This cover closes the left foot of a small indoor robot; it carries no weight, and five are made a year. Taking the table under the ankle as zero (x outward, y back, z up), it fits round a base plate reaching from x = -23.9 to 53.9 and y = -73.6 to 34.4, on a 1 mm rubber pad, with four 2.9 mm screws coming up at x = -17.5 and 47.5, y = -62 and 28, from bosses that end at z = 6.6. The ankle servo inside reaches z = 24.6. A toe panel, 77.8 x 24.4 x 2.4 mm, closes the front at y = -76, screwed to two lugs on the base, 8 mm wide about x = -19.5 and 49.5, which reach back to y = -65.6 and up to z = 11.5. The cover is lowered over the finished shin, which is 23.6 mm deep and reaches from x = -22.6 to 23.5, with a cable clip at x = 10 to 16.5 that stands back to y = 14.6; afterwards the shin rolls about 20° each way, about an axis along y at z = 14.6. Below z = 40 it reaches only from x = -17.2 to 22. The servo's lead and its three-pin plug leave behind the shin.

A light cover with a flat top prints well upside down in PETG: the top lies on the bed, walls and screw columns grow from it, and nothing needs support. Walls and roof are 2.4 mm thick. The roof's inside is at z = 25.6, 1 mm above the servo.

The shin decides the opening. It is 25 mm from front to back, 0.7 mm clear of the shin on each side, and runs from x = -24.1 to 40, long enough for the roll. A small notch at the back lets the cable clip pass. Behind the opening, a slot of 11 x 4.5 mm takes the lead with its plug.

Four 6.6 mm columns come down to the base's bosses and take the screws in 8 mm deep pilots. The front two pass the toe panel's lugs by 0.3 mm; columns of 7 mm would leave only 0.1 mm, too little between two filament prints. Ribs 1.8 mm thick tie them to the side walls. The front is left open for the toe panel, and a lip under the roof backs its upper edge.

The model, in build123d:

```python
"""Left foot shell."""

import math
from functools import cache
from build123d import *

WALL = 2.4  # shells and panels: four beads
LEAD = 0.4  # lead-in chamfers
PILOT_29 = 2.3
BOSS_29 = 6.6  # the front columns pass the toe panel's lugs by 0.3
FOOT_IN, FOOT_OUT, FOOT_H = 26.5, 56.5, 28
TOE_Y, HEEL_Y = -76, 37
FOOT_CORNER = 2.5
PAD_T = 1
FOOT_W, FOOT_MID = FOOT_IN + FOOT_OUT, (FOOT_OUT - FOOT_IN) / 2
SLOT_OUT, SLOT_W = 40, 25
CLIP_NOTCH = ((9.5, 17.5), (0, 15.2))  # the shell passes over the shin's clip
FOOT_WAY, FOOT_WAY_L, FOOT_WAY_W = (-17.5, 20), 11, 4.5  # for the ankle's lead and its plug, behind the shin's sweep
POST_L = 8  # depth of the screw pilots
SOLE_SCREWS = [(FOOT_MID + s * 32.5, y) for s in (-1, 1) for y in (-62, 28)]
SOLE_BOSS_TOP = 6.6
RIM_CHAMFER = 0.5
LIP_H = 2
LIP_T = 1.8
LOW = (Align.CENTER, Align.CENTER, Align.MIN)
CUT = Mode.SUBTRACT
Z = Vector(0, 0, 1)


def block(x, y, z, mode=Mode.ADD):
    """A box between two values on each axis."""
    with Locations(tuple(sum(pair) / 2 for pair in (x, y, z))):
        Box(*(abs(b - a) for a, b in (x, y, z)), mode=mode)


def boss(at, way, d, length, mode=Mode.ADD):
    with Locations(Plane(at, z_dir=way)):
        Cylinder(d / 2, length, align=LOW, mode=mode)


def bore(at, way, d, depth, lead=0.0):
    """A hole from a point on a face, with a lead-in at its mouth."""
    boss(at, way, d, depth, CUT)
    if lead:
        with Locations(Plane(at, z_dir=way)):
            Cone(d / 2 + lead, d / 2, lead, align=LOW, mode=CUT)


def both(size):
    return -size / 2, size / 2


@cache
def make_left_foot_shell():
    roof = FOOT_H - WALL
    with BuildPart() as shell:
        block((-FOOT_IN, FOOT_OUT), (TOE_Y, HEEL_Y), (PAD_T, FOOT_H))
        top = shell.faces().sort_by(Axis.Z)[-1].edges()
        fillet(top.filter_by(Axis.Y), FOOT_CORNER)
        chamfer(shell.faces().sort_by(Axis.Y)[0].edges().filter_by(lambda e: e.center().Z > 2 * PAD_T), RIM_CHAMFER)
        block((WALL - FOOT_IN, FOOT_OUT - WALL), (TOE_Y, HEEL_Y - WALL), (PAD_T, roof), CUT)
        block((WALL - FOOT_IN, SLOT_OUT), both(SLOT_W), (roof, FOOT_H), CUT)
        block(*CLIP_NOTCH, (roof, FOOT_H), CUT)
        with BuildSketch(Plane.XY.offset(roof)):
            with Locations(FOOT_WAY):
                SlotOverall(FOOT_WAY_L, FOOT_WAY_W)
        extrude(amount=WALL, mode=CUT)
        chamfer(shell.edges(Select.LAST).filter_by(Plane.XY).filter_by(lambda e: (e.center() - Vector(*FOOT_WAY, roof)).length < FOOT_WAY_L / 2 + WALL / 2), LEAD)
        block((WALL - FOOT_IN, FOOT_OUT - WALL), (TOE_Y + WALL, TOE_Y + WALL + LIP_T), (roof - LIP_H, roof))  # backs the toe panel
        for x, y in SOLE_SCREWS:
            wall = FOOT_MID + math.copysign(FOOT_W / 2 - WALL, x - FOOT_MID)
            boss((x, y, SOLE_BOSS_TOP), Z, BOSS_29, roof - SOLE_BOSS_TOP)
            block((x, wall), (y - LIP_T / 2, y + LIP_T / 2), (SOLE_BOSS_TOP, roof))
            bore((x, y, SOLE_BOSS_TOP), Z, PILOT_29, POST_L, LEAD)
    return shell.part


result = make_left_foot_shell()
```
